A palletizing robot turns on a slewing bearing; this plate closes the welded pedestal and carries that bearing. The datum is the turning axis, with x square to the pedestal's flat walls.

- Below: flat walls with outer faces at x = ±290 mm, and curved walls of 342 mm outer radius.
- Bearing's outer ring: 493 mm across, 20 threads M16 on a 457 mm circle, the first 9° from x, screwed from below.
- Inner ring: 20 screws on a 343 mm circle, heads 24 mm, to be retightened from inside the pedestal.
- A torque plate is screwed to the underside by ten M10 at 200 mm radius: five at 20° steps about +y, five about -y.
- A stop post, 44.5 mm along x and 127 along y, is welded on top at x = -274 mm and takes 44 kN along y.
- Tilting moment 6 kN m.
- The bare pedestal, 200 kg, is hoisted by this plate.
- 60 a year.

A bearing ring needs a flat seat, and welding spoils flatness. So the plate is plasma-cut from 25.4 mm S235, welded to the walls, and only then gets its seat and holes in one setting. The seat is a recess 493.4 mm across and 2 mm deep, which also centres the ring.

That leaves 23.4 mm under the ring. An M16 x 50 screw then has 26.6 mm in the ring's thread, over one and a half diameters. The tilting moment adds only 4 x 6,000 / (20 x 0.457) = 2.6 kN to the worst screw.

The opening is 372 mm, since the inner screws' heads reach out to 367. The outline stands 8 mm outside the walls. This gives the weld a ledge, and on the flat side it carries the stop post, whose edge lies at 296 mm against the plate's 298. Four M16 threads outside the ring take lifting eyes.

CAD program (build123d, mm):

```python
"""Top plate."""

import functools
import math
from build123d import *

T25 = 25.4
CLEAR = {3: 3.4, 4: 4.5, 5: 5.5, 6: 6.6, 8: 9, 10: 11, 12: 13.5, 16: 17.5, 20: 24}


def polar(r, angle):
    return r * math.cos(math.radians(angle)), r * math.sin(math.radians(angle))


def circle_of(diameter, count, start=0):
    return [polar(diameter / 2, start + 360 * k / count) for k in range(count)]


def corners(x, y):
    return [(x, y), (-x, y), (-x, -y), (x, -y)]


BASE_SIDE = 750
PEDESTAL_R = 342
PEDESTAL_FLAT = 290
TOP_LIP, RING_RECESS = 8, 2
RING_OD = 493
RING_SEAT_D = RING_OD + 0.4
OUTER_BOLTS = circle_of(457, 20, 9)
TOP_OPENING = 372  # the bolts of both rings are retightened from inside the pedestal
LIFTING_EYES = corners(215, 205)  # threads for hoisting the bare pedestal, shut by painted screws
FLEX_SCREWS = [polar(200, side + angle) for side in (90, 270) for angle in (-40, -20, 0, 20, 40)]
DOWN = (Align.CENTER, Align.CENTER, Align.MAX)
piece = functools.cache


def on(z, points, way=1):
    """Places on the level z that look up, or down with way = -1."""
    return [Pos(x, y, z) * Rot(90 - 90 * way, 0, 0) for x, y in points]


def drilled(places, diameter, depth):
    with Locations(*places):
        Cylinder(diameter / 2, depth, align=DOWN, mode=Mode.SUBTRACT)


@piece
def make_top_plate():
    with BuildPart() as part:
        with BuildSketch():
            Circle(PEDESTAL_R + TOP_LIP)
            Rectangle(2 * (PEDESTAL_FLAT + TOP_LIP), BASE_SIDE, mode=Mode.INTERSECT)
        extrude(amount=T25)
        drilled(on(T25, [(0, 0)]), RING_SEAT_D, RING_RECESS)
        drilled(on(T25, [(0, 0)]), TOP_OPENING, T25)
        drilled(on(T25, OUTER_BOLTS), CLEAR[16], T25)
        drilled(on(T25, FLEX_SCREWS), 10, T25)
        drilled(on(T25, LIFTING_EYES), 16, T25)
    return part.part


result = make_top_plate()
```
